Two 6005 ball bearings carry the upright shaft of a tool magazine. Something has to keep their outer rings apart in the housing. The housing's bore is 47 mm. Counting from the lower ring's top face, the upper ring starts at 36 mm. The rings' faces are solid from 40 mm across outward. Inside, a 30 mm sleeve turns with the shaft, also 36 mm long.

The full magazine hangs from the upper bearing, so up to 680 N presses down on this part. It stands still, behind a seal. It is dropped in from above by hand. 300 a year are needed.

This is a plain ring in compression, and its length is what counts. If it were longer than the turning sleeve, the shaft's nut would squeeze the balls; so both are 36 mm, with faces turned square.

The outside is 46.8 mm, which drops into the 47 mm bore without jamming. The bore is 42 mm: the ring then stands wholly on the bearings' solid faces and stays 6 mm clear of the sleeve all round.

Inside their broken edges the end faces have 195 mm², so 680 N makes 3.5 MPa. Steel would be wasted here. I turn it from 6061 aluminium tube, which cuts fast and leaves little swarf. All edges are broken by 0.5 mm, so they don't scrape the bore.

CAD program (CadQuery, mm):

```python
"""Outer spacer."""

import cadquery as cq

LEAD_IN = 0.5
BEARING_D = 47
SPACER_L = 36
OUTER_SPACER_BORE = 42
SPACER_PLAY = 0.2
bore = OUTER_SPACER_BORE
outside = BEARING_D - SPACER_PLAY
length = SPACER_L
edge = LEAD_IN

result = (
    cq.Workplane("XY")
    .circle(outside / 2)
    .circle(bore / 2)
    .extrude(length)
    .edges("%CIRCLE")
    .chamfer(edge)
)
```
